- The upper lining of a delivery robot's round food compartment: walls and ceiling, open toward the guest.
- Datum: the door's upright axis, and the tray ledge on which this piece stands.
- Ledge: from 166.4 to 171.5 mm radius. The joint must keep soup in.
- Tray rim: 9 mm above the ledge. A box 220 wide and 250 high must pass over it.
- Door leaf, sliding round the outside: inner radius 179 mm at the ledge and 164 mm at 314 up, where it curls inward on an 18.5 mm radius.
- Top plate: underside 339.5 up, with screw holes on a 130 mm radius at 45, 135, 225 and 315 degrees.
- Four head screws above, at (±52,±96), must be reached from inside the compartment.
- Wiped daily; warm food; goods slide against it.
- 3,000 a year.

A smooth, wipeable shell with bosses, 3,000 times a year, suits injection moulding in ABS with a 3 mm wall.

The foot is 169.5 mm in radius and stands on the ledge in a bead of sealant. The sides lean 1.8 degrees, so the moulding leaves its core and stays clear of the tapering door. The roof is 328 mm up, and its edge is rounded to 22 mm under the door's curl.

The mouth is 274 mm wide at the ledge and 246 where its rounded top corners begin, 270 mm up. It ends at 299 mm. The box passes with room for fingers. The mouth's sides lean 3 degrees because the two halves of the mould shut on each other there, and upright faces would scrape. Cut straight through a round wall, these sides meet its outside at only 36 to 40 degrees. Left plain, they would be sharp edges that face the guest's hands, so the mouth's outer edge is rounded to 0.8 mm, up both sides and across the top. The mould parts on this round, where no flash is allowed.

Four bosses rise 11.5 mm from the roof to the top plate and take tapping screws from above. Four 10 mm holes let a screwdriver through to the head's screws. The sprue enters in the middle of the roof and is drilled out to a 4.5 mm vent, so it leaves no mark to trim.

CAD program (CadQuery, mm):

```python
"""Cargo hood. Z = 0 is the floor under the robot, so the tray ledge lies at Z = 491; the mouth faces -X."""

import math
import cadquery as cq

HALF_LENGTH = 250
WALL = 3
ARCH_LEAN = 3  # sides of openings in upright walls, along which the halves of a mould shut on each other
BODY_WALL = 3.5
SHOULDER_Z = 862
HEAD_BOSSES = [(x, y) for x in (52, -52) for y in (96, -96)]
TRAY_Z = 472
TRAY_LEDGE_Z = 491  # the hood stands here in a bead of sealant; the tub below holds 1.2 litres over its mat
HOOD_R = 170
HOOD_LEAN = 1.8
HOOD_TOP_Z = 819
HOOD_EDGE_R = 22
HOOD_MOUTH = (138, 790)
HOOD_MOUTH_R = 0.8  # on the mouth's outer edge, which faces the guest's hands and is sharp at the sides
HOOD_BOSS_R = 130
HOOD_VENT = 4.5
DRIVER_HOLE = 10
VISOR_STAND = 28
ROOF_Z = SHOULDER_Z - BODY_WALL - VISOR_STAND
DIAGONALS = (45, 135, 225, 315)


def slope(degrees):
    return math.tan(math.radians(degrees))


def polar(radius, degrees, x=0, y=0):
    return x + radius * math.cos(math.radians(degrees)), y + radius * math.sin(math.radians(degrees))


HOOD_BOSSES = [polar(HOOD_BOSS_R, a) for a in DIAGONALS]


def hood_radius(z):
    return HOOD_R - (z - TRAY_Z - WALL) * slope(HOOD_LEAN)


def pegs(points, d, root_z, tip_z, draft=1):
    """Drafted round bosses or cores at the points, d across at their roots."""
    length = abs(tip_z - root_z)
    peg = cq.Solid.makeCone(
        d / 2, d / 2 - length * slope(draft), length, cq.Vector(0, 0, root_z), cq.Vector(0, 0, tip_z - root_z)
    )
    return cq.Workplane("XY").pushPoints(points).eachpoint(lambda loc: peg.moved(loc))


def hood_form(wall):
    low_z, top_z = TRAY_LEDGE_Z - wall, HOOD_TOP_Z - wall
    low, top = (hood_radius(z) - wall for z in (low_z, top_z))
    return (
        cq.Workplane("XZ")
        .polyline([(0, low_z), (low, low_z), (top, top_z), (0, top_z)])
        .close()
        .revolve(360, (0, 0, 0), (0, 1, 0))
        .faces(">Z")
        .edges()
        .fillet(HOOD_EDGE_R - wall)
    )


def archway(half_width, low_z, top_z, radius):
    """An opening toward -X that is open at the bottom."""
    top = half_width - (top_z - low_z) * slope(ARCH_LEAN)
    return (
        cq.Workplane("YZ")
        .polyline([(-half_width, low_z), (half_width, low_z), (top, top_z), (-top, top_z)])
        .close()
        .extrude(-HALF_LENGTH)
        .edges("|X")
        .edges(">Z")
        .fillet(radius)
    )


def hood_mouth():
    return archway(HOOD_MOUTH[0], TRAY_Z, HOOD_MOUTH[1], 30)


# Rounded before the hood is hollowed, while the mouth has only its outer edge in front
hood = (
    hood_form(0)
    .cut(hood_mouth())
    .edges(cq.selectors.BoxSelector((-HOOD_R, -HOOD_R, TRAY_Z), (-HOOD_R / 2, HOOD_R, HOOD_MOUTH[1] + 1)))
    .fillet(HOOD_MOUTH_R)
)
hood = hood.cut(hood_form(WALL))
hood = hood.cut(cq.Workplane("XY", origin=(0, 0, HOOD_TOP_Z)).circle(HOOD_VENT / 2).extrude(-2 * WALL))
# the head is unscrewed from inside the compartment
hood = hood.cut(pegs(HEAD_BOSSES, DRIVER_HOLE, HOOD_TOP_Z, HOOD_TOP_Z - WALL))
hood = hood.union(pegs(HOOD_BOSSES, 8.8, HOOD_TOP_Z - 1, ROOF_Z))
hood = hood.cut(pegs(HOOD_BOSSES, 3.4, ROOF_Z, HOOD_TOP_Z - 0.8, 0.5))

result = hood
```
